The carrier links a pipette's lead screw, guide and piston. Datum: piston axis, x across, y back; z 0 is the face its lower clip bears on, at the start position; mm.

- Guide carriage: face y 11, 17 wide, centre z 21, M2 threads at x ±6, z 21 ± 6.5. The carrier must be squared to its side.
- Nut: 18 mm flange standing on the carrier, axis y −14, 6 mm screw, M2 threads at x ±6.6; it needs 0.5 of float.
- Piston: 3.5, floating 0.4 sideways, with a 5.7 mm spring on top.
- Ejector prongs at (±4, 8.6) are pushed from above.
- Travel: stop after 21 down on a shelf at z −24 that ends at y −12; stop after 35 up under a shelf at z 76.6.
- Home button: z 82.5, y 9.9, through an 8 mm hole at y 9; press it 2.

Ejection takes 28 N; a stall, 210 N. 3,000 yearly.

Screw and guide are 25 mm apart, so the carrier is a bracket: a 3 mm deck for nut and piston, and a 3.9 mm plate against the carriage. Two gussets, 2.2 mm thick at the foot and rising to z 32, keep the corner stiff. Glass-filled PBT is moulded to this shape; one slide forms the carriage's seat, its four holes and a 1.5 mm fence that lies against the carriage's side.

The nut's holes are 1 mm oversize, so the screw can centre it before tightening. The piston's hole is 4.3 mm, with a 0.8 mm pocket for the spring. The deck's flat underside pushes the prongs.

Two feet, 3 mm high, land on the lower shelf at y −8. They are 6 mm from the screw's axis, so a stall there hardly levers on the carriage. Upward, shoulders at z 41.6 meet the upper shelf, while a 4 mm wide finger between them reaches z 49.5 and presses the button.

CAD program (CadQuery, mm):

```python
"""Carrier."""

from math import radians, tan
import cadquery as cq

DRAFT = 1.3  # the upper shelf's underside falls toward the back
SLOPE = tan(radians(DRAFT))
PLAY = 0.2
NOZZLE_L = 121.5
PIN_DRAFT = 0.5
HOME = 35
IDLE, EJECT, OVERRUN = 5.5, 14, 1.5  # down to the prongs, on with them, and to spare before the stop
EJECTED = -(IDLE + EJECT)
LOWEST = EJECTED - OVERRUN
PISTON_D = 3.5
PRELOAD_D = 5.7
M2 = 2
M2_CLEAR = 2.4
ROOT_R = 0.8
SHELF_T = 4.5
MOTOR_Z, MOTOR_SHELF_T, MOTOR_SHELF_TIP = 109, 3, -29.5
PAD_Y = 19
MOTOR_Y = -14
SCREW_D = 6
BLOCK_W = 17
BLOCK_H = 8
BLOCK_HOLES = [(x * 6, z * 6.5) for x in (-1, 1) for z in (-1, 1)]
BOARD_Z = 113.5
SWITCH_AT = 1
BUTTON_OUT = 3.5
BUTTON_PRESS = 2
NUT_SCREW_X = 6.6
DECK_W, DECK_T, DECK_FRONT, DECK_R, SPRING_POCKET = 25, 3, -24, 3, 0.8
FOOT_H, FOOT_D, FOOT_X, FOOT_Y = 3, 3.5, 10, -8  # near the nut, so that a stall spares the carriage
PLATE_Y, PLATE_T, BLOCK_Z = PAD_Y - BLOCK_H, 3.9, 21
FENCE_W, FENCE_H, FENCE_L = 2.2, 1.5, 26  # it lies against the carriage's ground side
GUSSET_T, GUSSET_H, GUSSET_TOE, FINGER_W = 2.2, 32, -19, 4
PISTON_FLOAT, NUT_FLOAT = 0.8, 1  # a bush in the lower shelf centres the piston; the lead screw centres the nut before it is tightened
DECK_Z = NOZZLE_L + SHELF_T + FOOT_H - LOWEST
BUTTON_Z = NOZZLE_L + BOARD_Z + SWITCH_AT - BUTTON_OUT
FINGER_H = BUTTON_Z + BUTTON_PRESS - DECK_Z - HOME


def facing_front(y):
    return cq.Workplane("XZ", origin=(0, y, 0))


def under_motor_shelf(y):
    """The height of the upper shelf's drafted underside at y, above the lower shelf's underside."""
    return MOTOR_Z - MOTOR_SHELF_T - (y - MOTOR_SHELF_TIP) * SLOPE


def flare(d, length, draft):
    """The radius of a drafted round of diameter d, a length further on."""
    return d / 2 + length * tan(radians(draft))


def plate_face(z):
    """The y of the carrier plate's drafted front, under the screw heads."""
    return PLATE_Y - PLATE_T + z * tan(radians(PIN_DRAFT))


shoulder = NOZZLE_L + under_motor_shelf(PLATE_Y) - DECK_Z - HOME

# deck, plate and gussets: a drafted block, hollowed to a channel and sloped
block_l = PLATE_Y + 2 * DECK_R - DECK_FRONT
carrier = (
    cq.Workplane("XY", origin=(0, DECK_FRONT + block_l / 2, 0))
    .placeSketch(cq.Sketch().rect(DECK_W, block_l).vertices().fillet(DECK_R))
    .extrude(FINGER_H, taper=PIN_DRAFT)
    .cut(facing_front(PLATE_Y).rect(2 * DECK_W, 3 * FINGER_H).extrude(-DECK_W))
)
channel = (
    cq.Workplane("XY", origin=(0, plate_face(DECK_T) - DECK_W, DECK_T))
    .placeSketch(
        cq.Sketch()
        .rect(2 * flare(DECK_W - 2 * GUSSET_T, DECK_T, PIN_DRAFT), 2 * DECK_W)
        .vertices()
        .fillet(flare(2 * 1.5, DECK_T - FINGER_H, PIN_DRAFT))
    )
    .extrude(FINGER_H - DECK_T, taper=-PIN_DRAFT)
    .faces("<Z")
    .edges()
    .fillet(ROOT_R)
)
slope = (
    cq.Workplane("YZ")
    .polyline([
        (DECK_FRONT, DECK_T), (GUSSET_TOE, DECK_T), (plate_face(GUSSET_H), GUSSET_H),
        (plate_face(FINGER_H), FINGER_H), (DECK_FRONT, FINGER_H),
    ])
    .close()
    .extrude(DECK_W, both=True)
)
carrier = carrier.cut(channel).cut(slope)

# shoulders that stop at the upper shelf, and between them the finger for the home switch
beside_finger = (
    cq.Workplane("XZ")
    .polyline([
        (FINGER_W / 2, shoulder), (DECK_W, shoulder), (DECK_W, FINGER_H), (FINGER_W / 2 - 0.2, FINGER_H),
    ])
    .close()
    .extrude(DECK_W, both=True)
)
carrier = carrier.cut(beside_finger).cut(beside_finger.mirror("YZ"))

# feet that stop on the lower shelf
foot = cq.Workplane(
    obj=cq.Solid.makeCone(
        flare(FOOT_D, -FOOT_H, 2), FOOT_D / 2, FOOT_H, cq.Vector(FOOT_X, FOOT_Y, -FOOT_H)
    )
)
carrier = carrier.union(foot).union(foot.mirror("YZ"))

# fence that squares the carrier on the carriage
fence = cq.Workplane("XY", origin=(BLOCK_W / 2, PLATE_Y, BLOCK_Z)).box(
    FENCE_W, FENCE_H, FENCE_L, centered=(False, False, True)
)
carrier = carrier.union(fence)

deck_top = cq.Workplane("XY", origin=(0, 0, DECK_T))
carrier = (
    carrier.copyWorkplane(deck_top)
    .pushPoints([(0, 0)])
    .cboreHole(PISTON_D + PISTON_FLOAT, PRELOAD_D + 2 * PLAY, SPRING_POCKET)
    .copyWorkplane(deck_top)
    .pushPoints([(0, MOTOR_Y)])
    .hole(SCREW_D + NUT_FLOAT)
    .copyWorkplane(deck_top)
    .pushPoints([(-NUT_SCREW_X, MOTOR_Y), (NUT_SCREW_X, MOTOR_Y)])
    .hole(M2 + NUT_FLOAT)
    .copyWorkplane(facing_front(PLATE_Y))
    .pushPoints([(x, BLOCK_Z + z) for x, z in BLOCK_HOLES])
    .circle(M2_CLEAR / 2)
    .cutBlind(PLATE_T)
)

result = carrier
```
